- **Task:** the pivot on a truck's moving mast carriage for the last link of a hinged hose carrier.
- **Datum:** rear face of the carriage's upright cross web for x, rearward; truck's centreline for y, to the right; floor for z.
- **Pivot:** upright axis at x = 28, y = 172.
- **Link:** 30 mm wide, its top at z = 235.2. It swings through 50° below the pivot.
- **Bearing:** two flanged bushes, 14 mm outside, each 6 mm long with a 2.4 mm flange, one from above and one from below. They run on a shoulder screw with a 20 mm shoulder that stands on the link.
- **Web:** 20 mm thick, top edge at z = 252, with a hose opening up to z = 210 below the pivot.
- **Room:** the truck's body comes to x = 75.
- **Load:** about 10 N m from the hanging link and hoses, in any direction.
- **Yearly need:** 150.

The bought shoulder screw sets the thickness. Its 20 mm shoulder has to hold the lug and two 2.4 mm flanges: 15 + 4.8 = 19.8 mm, which leaves 0.2 mm of play. So the lug is 15 mm plate, S235, laser cut, with the 14 mm hole reamed for the bushes. Rolled plate can be over size by more than that play, and the screw would then clamp the bushes. So where the plate is over 15 mm, the lug's top is spot-faced down to 15 mm round the hole, 24 mm across.

It lies flat from z = 237.6 to 252.6, one bush flange above the link, and is welded to the web above the hose opening. In plan it tapers from 60 mm at the web to 30 mm at the tip, the link's own width. The wide root gives the weld length against a link that pulls sideways as it swings. The tip ends 15 mm past the pivot, with 10 mm corners, and stays 32 mm from the body.

Stress is no issue. At the hole about 26 mm of width remains, and 10 N m gives some 10 MPa.

The model, in OpenSCAD:

```openscad
// Carrier lug. Here x runs forward from the truck's steering axis, with the web's rear face at x = 640, and y runs to the left from the centreline; z is up from the floor.

$fn = 96;

floor_z = [255, 305];
web_x = [640, 660];
carrier_x = [262, 612];
carrier_y = -172;
link_section = [30, 15];
link_bush = [10, 14, 20, 2.4, 6];
SIDES = [-1, 1];
eps = 0.01;

link_z = floor_z[0] - link_bush[3] - link_section[1];

wide = link_section[0];
thick = link_section[1];

end_x = carrier_x[1] - wide / 2;
corner_r = 10;
// Half the angle inside each rounded corner
half = (90 + atan((wide / 2) / (web_x[0] - end_x))) / 2;

module outline() {
    hull() {
        polygon([
            [web_x[0], carrier_y - wide],
            [web_x[0], carrier_y + wide],
            [carrier_x[1], carrier_y]
        ]);
        for (side = SIDES)
            translate([end_x + corner_r, carrier_y + side * (wide / 2 - corner_r / tan(half))])
                circle(r = corner_r);
    }
}

module lug() {
    translate([0, 0, link_z])
        difference() {
            linear_extrude(height = thick)
                outline();
            translate([carrier_x[1], carrier_y, -eps])
                cylinder(d = link_bush[1], h = thick + 2 * eps);
        }
}

lug();
```
